This is the outward half of a toy footballer's hollow kicking leg, which swings at up to 18 rad/s and is stopped with 3.4 N m at the hip; 20,000 are made a year. Measured outward from the doll's middle plane, the inner half meets it at 33 mm, but from 26 mm below the hip axis upward that half ends in a flat wall with its outer face at 42 mm. On this wall lies a loose 1 mm steel stud plate, reaching from 13.5 mm below the axis to 24.5 above, and a 15 mm hub on the axis ends at 51 mm; the boot's sole enters the ankle 199 mm below the axis with a glued spigot of about 34 x 35 mm, 20 mm high and centred 20 mm behind the axis.

A fast leg should be light, so this half is a shell with 2 mm walls, moulded in flesh-coloured ABS. ABS takes knocks and glues well to the other half and to the sole. The shell opens sideways from the seam, with 1.5 degrees of draft.

Its edge follows the inner half: on the 33 mm plane along the shin, then stepping out to 42 mm round the flat thigh wall. The thigh bulges to 61.5 mm, which leaves about 8 mm beyond the end of the hub.

Once the leg is glued shut, nobody can reach the stud plate. If it fell back, the studs would go with it. Two ribs therefore end 0.2 mm behind the plate, 11 mm below the axis and 18 above. They pass clear of the 15 mm hub between them. The ribs are 1.1 mm thick at their tips and thicken toward the outer wall, so they release with the shell.

The part in CadQuery (millimetres):

```python
"""Kicking leg outer."""

import math
import cadquery as cq

BASE_TOP = 46
HIP_Z = 256
LEG_X = 33                      # each leg's middle plane, and its seam
KICK_LIFT = 8                   # the kicking leg is so much shorter, and swings clear of the base
WALL = 2                        # of the moulded shells
DRAFT = 1.5
SEAM = 0.02                     # each half ends so far short of its seam plane
STEP = 6                        # between the sections of the loft
COUNT = 12                      # points on each side of a section
SHIN = ((-210, 14, 52, -39.5, -0.5, 2.2), (-182, 14.5, 51.5, -39, -1, 2.2), (-160, 13, 53, -35, 5, 2.2), (-135, 11, 55, -29, 15, 2.1),
        (-108, 11, 55, -24, 22, 2.1), (-92, 9.5, 55.5, -22, 26, 2.1), (-72, 7, 55.5, -24, 28, 2))
KICKING_LEG = (tuple((z + KICK_LIFT, *rest) for z, *rest in SHIN)
               + ((-42, 5, 58, -27, 29, 2.2), (-26, 4, 60.5, -28, 29, 2.2), (-3, 5, 61.5, -28, 28, 2.3), (19, 8, 59.5, -25, 25, 2.3),
                  (32, 14, 53, -19, 19, 2.3), (39, 20, 46, -12, 12, 2.2), (42, 27, 39, -5, 5, 2.2)))
THIGH_FACE, THIGH_WALL = 39, 3  # the flat inner wall of each thigh
KICKING_LEDGE = (-24, 14)
TAB_T = 1.1
RIB_DRAFT = 0.7
BACKING_T = 1
KICKING_KEEPERS = (-11, 18)
KEEPER_GAP = 0.2
SOLE_Z = BASE_TOP - HIP_Z
SOLE_T = 3


def even(rows, step):
    """Rows at even steps, on curves that pass through the given ones and never overshoot them."""
    steps = [math.hypot(b[0] - a[0], max(abs(v - u) for u, v in zip(a[1:5], b[1:5]))) for a, b in zip(rows, rows[1:])]
    rates = [[(v - u) / h for u, v in zip(a, b)] for a, b, h in zip(rows, rows[1:], steps)]
    slopes = [rates[0], *([2 * p * q / (p + q) if p * q > 0 else 0 for p, q in zip(a, b)] for a, b in zip(rates, rates[1:])), rates[-1]]
    out, count = [], round(sum(steps) / step)
    for i in range(count + 1):
        s, k = i * sum(steps) / count, 0
        while k < len(steps) - 1 and s > steps[k]:
            s, k = s - steps[k], k + 1
        t, h = s / steps[k], steps[k]
        out.append(tuple((1 + 2 * t) * (1 - t) ** 2 * a + t * (1 - t) ** 2 * h * p + t * t * (3 - 2 * t) * b + t * t * (t - 1) * h * q
                         for a, b, p, q in zip(rows[k], rows[k + 1], slopes[k], slopes[k + 1])))
    return out


def ring(row):
    """Points round one section, evenly spaced on each side of the parting; both sides lean in from it by the draft."""
    z, x0, x1, y0, y1, fullness = row
    points = []
    for side, high in ((1, x1 - LEG_X), (-1, x0 - LEG_X)):
        lean = math.tan(math.radians(DRAFT)) * abs(high)
        turns = [(1 - math.cos(k * math.pi / 200)) * math.pi / 2 for k in range(201)]
        rises = [abs(math.sin(t)) ** (2 / fullness) if 0 < k < 200 else 0 for k, t in enumerate(turns)]
        fine = [((y0 + y1) / 2 + side * ((y1 - y0) / 2 - lean * r) * math.copysign(abs(math.cos(t)) ** (2 / fullness), math.cos(t)), high * r)
                for t, r in zip(turns, rises)]
        run = [0]
        for p, q in zip(fine, fine[1:]):
            run.append(run[-1] + math.dist(p, q))
        i = 0
        for k in range(COUNT):
            s = run[-1] * k / COUNT
            while run[i + 1] <= s:
                i += 1
            y, x = (p + (q - p) * (s - run[i]) / (run[i + 1] - run[i]) for p, q in zip(fine[i], fine[i + 1]))
            points.append(cq.Vector(x + LEG_X, y, z))
    return points


def section(points):
    """The closed outline through a ring of points: one curve on each side of the parting."""
    across, pull = cq.Vector(0, 1, 0), cq.Vector(1, 0, 0)
    edges = []
    for side, half in ((1, points[:COUNT + 1]), (-1, points[COUNT:] + points[:1])):
        ways = [(pull * way - across * math.tan(math.radians(DRAFT))) * (side * (q - p).Length)
                for way, p, q in ((1, *half[:2]), (-1, *half[-2:]))]
        edges.append(cq.Edge.makeSpline(half, tangents=ways, parameters=list(range(len(half))), scale=False))
    return cq.Wire.assembleEdges(edges)


def drawn_in(outer, inset):
    """The form's rings, moved so far into it."""
    inner = []
    for i, points in enumerate(outer):
        near, moved = outer[max(i - 1, 0):i + 2], []
        for j, p in enumerate(points):
            along = points[(j + 1) % len(points)] - points[j - 1]
            way = along.cross(near[-1][j] - near[0][j]).normalized()
            moved.append(p + way * inset)
        inner.append(moved)
    return inner


def skin(form, inset=0.0):
    """The solid of a form, or the room so far inside it."""
    rows = drawn_in([ring(row) for row in even(form, STEP)], inset)
    for i in (0, -1):
        level = sum(p.z for p in rows[i]) / len(rows[i])
        rows[i] = [cq.Vector(p.x, p.y, level) for p in rows[i]]
    return cq.Workplane(obj=cq.Solid.makeLoft([section(points) for points in rows]))


def blade(at, thickness, length=60):
    """A level slab with that thickness at a place, which thickens outward by the draft of a rib."""
    grow = length * math.tan(math.radians(RIB_DRAFT))
    corners = [(0, -thickness / 2), (length, -thickness / 2 - grow), (length, thickness / 2 + grow), (0, thickness / 2)]
    return cq.Workplane("XZ", origin=at).polyline(corners).close().extrude(200, both=True)


def outer_room(ledge, face, lift, drop=0.0):
    """The room of the outer half: from the seam outward and above the sole, without all inboard of face above the sloping ledge."""
    level = lambda x: ledge[0] - drop - (THIGH_FACE - x) * math.tan(math.radians(ledge[1]))
    seam, bottom = LEG_X + SEAM, SOLE_Z + SOLE_T + lift
    return (
        cq.Workplane("XZ")
        .polyline([(seam, bottom), (LEG_X + 100, bottom), (LEG_X + 100, 100), (face, 100), (face, level(face)), (seam, level(seam))])
        .close()
        .extrude(100, both=True)
    )


def leg_outer(form, ledge, lift, keepers):
    """The outer half, with ribs that end just behind the stud plate."""
    plate = THIGH_FACE + THIGH_WALL + BACKING_T + KEEPER_GAP
    half = skin(form).cut(skin(form, WALL)).intersect(outer_room(ledge, THIGH_FACE + THIGH_WALL - 0, lift, WALL))
    core = skin(form, WALL / 2)
    for z in keepers:
        half = half.union(core.intersect(blade((plate, 0, z), TAB_T)))
    return half


result = leg_outer(KICKING_LEG, KICKING_LEDGE, KICK_LIFT, KICKING_KEEPERS)
```
